A robot's elbow needs a striker that meets a soft buffer at each end of its travel.

- Datum: the elbow axis, with the forearm level.
- It sits on a flat pad of the elbow housing with two M8 threads, 38 mm apart on a level line, centred 99 mm forward and 76 mm above the axis.
- The buffers are 25 mm across. Their mid-plane is 10 mm out from the pad.
- At one end of the travel, a buffer's face is centred 107 mm forward and 46 mm up, and faces up, tilted 14° forward.
- At the other end, the second buffer's face is centred 33 mm forward and 79 mm up, and faces forward, tilted 39.5° up.
- Load: the drive can lean on a buffer with 180 N m, and push with 538 N m for seconds. The second buffer's lever is only 40 mm.
- A stop pin backs up the buffers: the elbow meets it 2.5° after the first buffer, and 1° after the second.
- Painted surroundings, spatter; 400 a year.

A buffer lasts only if it is struck square. Each nose therefore ends in a flat that lies exactly on the buffer's face at the moment of contact. It is 23 mm long on the front nose and 20 mm on the rear one.

- **Form:** all the shape is in one plane, so it is laser-cut from 20 mm 6061-T6 plate, drilled in a jig, rounded along its edges and painted. The plate's middle then lies on the buffers' mid-plane.
- **Load:** 180 / 0.04 = 4.5 kN on the rear nose. At the drive's peak it would be 538 / 0.04 = 13.5 kN, if the buffer took it all; but the stop pin takes over once that buffer is squashed by 0.7 mm.
- **Root of the rear nose:** about 24 mm high. The 4.5 kN bend and push it to about 65 MPa, and the peak to 195 MPa at most. The alloy yields at about 240 MPa.
- **Fixing:** two 8.4 mm holes for M8 × 35 screws of class 12.9, on hardened washers 16 mm across. Friction alone doesn't hold the plate still: 4.5 kN on the rear nose loads the nearer screw sideways with 6.9 kN, and even a class 12.9 screw grips with only about 4 kN. In the usual 9 mm holes the plate would slip, turn by about 1.5° and no longer strike square. In these it turns by 0.6° at most, which is 0.2 mm over the nose's 20 mm, and the soft buffer takes that up. The face on the pad stays free of paint. Without washers, the heads would press on the alloy with over 350 MPa and sink in; with them it is about 200 MPa, and the screws still reach 13 mm into the housing. The screw then takes the force itself: it shears at about 26 kN, and the peak brings 21 kN at most.
- **Corners:** rounded by 2 mm, so that they don't cut the buffers. The plate is thinner than the buffers are wide, so the noses' edges along its two faces press into them too. Sharp ones would cut in, so the edges of both faces are rounded by 1 mm all round before painting. That leaves the noses' flats 18 mm wide.

The model, in CadQuery:

```python
"""Stop dog. The origin lies on the housing's pad, midway between the screws; x points forward, y up and z out from the pad. The elbow axis is at x -99, y -76."""

import cadquery as cq

ARM_LENGTH = 580
ELBOW_OFFSET = 150
ELBOW, ARM_END = cq.Location((0, 0, -ELBOW_OFFSET)), cq.Location((0, 0, ARM_LENGTH))  # the elbow axis in the forearm's frame and in the lower arm's; with the forearm level and the arm upright, x points back, y out from the pad and z up
BUFFER_D = 25
BUFFER_H = 22
ARM_PARTING = 90
ARM_PADS = [
    cq.Location(cq.Plane((-49, ARM_PARTING, 487), (0, -1, 0), (-1, 0, 0))),
    cq.Location(cq.Plane((54, ARM_PARTING, 540), (0, 1, 0), (1, 0, 0))),
]
PAD_ANGLES = (-76, 140.5)
DOG_FACE = cq.Location(cq.Plane((-99, 80, -74), (-1, 0, 0), (0, 1, 0)))
DOG_SPOTS = [(-19, 0), (19, 0)]
DOG_GRIP = 20  # the screw heads stand this far above the face
STOP_DOG_HOLE_D = 8.4  # close on the screws, which keep the plate square when it slips


def arm_at(angle):
    """The lower arm's frame in the forearm's, with the elbow at this angle."""
    return ELBOW * cq.Location((0, 0, 0), (0, 1, 0), -angle) * ARM_END.inverse


def nose(angle, seat):
    """The two ends of the edge that lands on a buffer."""
    frame = DOG_FACE.inverse * arm_at(angle) * seat
    return [(frame * cq.Location((0, s * BUFFER_D / 2, BUFFER_H))).toTuple()[0][:2] for s in (1, -1)]


def stop_dog_flat():
    front, rear = (nose(angle, seat) for angle, seat in zip(PAD_ANGLES, ARM_PADS))
    points = [*rear[::-1], (-29, -12), *front, (31, -4), (31, 12)]
    return cq.Sketch().polygon([*points, points[0]]).vertices().fillet(2).reset()


def make_stop_dog():
    """Each of its two noses lands square on one of the lower arm's buffers."""
    return (
        cq.Workplane("XY")
        .placeSketch(stop_dog_flat())
        .extrude(DOG_GRIP)
        .faces("<Z or >Z")
        .edges()
        .fillet(1)  # the buffers are wider than the plate is thick
        .faces(">Z")
        .workplane(origin=(0, 0, DOG_GRIP))
        .pushPoints(DOG_SPOTS)
        .hole(STOP_DOG_HOLE_D)
    )


result = make_stop_dog()
```
